A quadcopter's propeller has two blades that can fold back, each turning on an M8 screw 44 mm from the shaft. A hub supports the screws from below; this part supports them from above, so that they aren't bent as cantilevers. Each blade weighs 370 g, with its centre of mass about 0.28 m from the shaft, and the propeller reaches 2600 rpm. At peak thrust each blade lifts with 280 N, centred about 0.5 m from the shaft. The blade roots and their thrust washers are 34 mm across and bear against this part's underside, which with the hub's face below keeps the lift from tipping them up. Between them it rests on the hub's middle block, 53 × 36 mm, and four M5 screws pass through both at 16 mm along and 11 mm across from the shaft. It spins in rain and must not upset the balance. 400 a year.

At 2600 rpm, or 272 rad/s, each blade pulls 0.37 × 0.28 × 272² = 7.7 kN. Half of that comes through this plate, 3.8 kN at each pivot.

It is 7075, 8 mm thick. The screw bears on its 8.1 mm hole with 3800 / (8 × 8.1) = 59 MPa, and the weakest section in tension, through two M5 holes, (36 − 11) × 8 mm, sees 19 MPa.

The lift loads it far more. It tips each root with 280 × (0.5 − 0.044) = 128 N m, which the root passes on near its rim, at two places some 30 mm apart. That is 128 / 0.03 = 4.3 kN upward on this plate, 15 mm beyond the pivot. Across the pivot's hole it bends the plate to 4300 × 15 / ((36 − 8.1) × 8² / 6) = 217 MPa, even with no relief from the blade's outward pull. 7075-T6 yields at about 500 MPa, so 8 mm is enough, but the plate mustn't be thinned on the strength of the 19 MPa. The thickness also keeps the face flat under the thrust washers.

The outline is a plain slot shape, 124 × 36 mm, with its end radii centred on the pivots. It covers the washers with 1 mm to spare all round and is symmetrical, so it adds no imbalance of its own.

A flat shape like this is laser-cut. The six holes are then drilled in a jig, because the pivots' spacing matters more than the edge, and the plate is tumbled and anodised.

CAD program (build123d, mm):

```python
"""Blade plate."""

from functools import cache
from build123d import *

ROTOR_SCREWS = [(i * 16, j * 11) for i in (1, -1) for j in (1, -1)]
PIVOT_X = 44
HOLDER_W = 36
BLADE_PLATE_T = 8
CLEAR = {3: 3.4, 4: 4.5, 5: 5.5, 6: 6.6, 8: 8.4}
DOWN = (Align.CENTER, Align.CENTER, Align.MAX)
CUT = Mode.SUBTRACT


def hole(d, depth):
    Cylinder(d / 2, depth, align=DOWN, mode=CUT)


def at_height(points, z):
    return [(x, y, z) for x, y in points]


PIVOTS = [(PIVOT_X, 0), (-PIVOT_X, 0)]


def holder_plan():
    with BuildSketch() as plan:
        SlotCenterToCenter(2 * PIVOT_X, HOLDER_W)
    return plan.sketch


@cache
def make_blade_plate():
    with BuildPart() as plate:
        extrude(holder_plan(), BLADE_PLATE_T)
        with Locations(at_height(ROTOR_SCREWS, BLADE_PLATE_T)):
            hole(CLEAR[5], BLADE_PLATE_T)
        with Locations(at_height(PIVOTS, BLADE_PLATE_T)):
            hole(8.1, BLADE_PLATE_T)
    return plate.part


result = make_blade_plate()
```
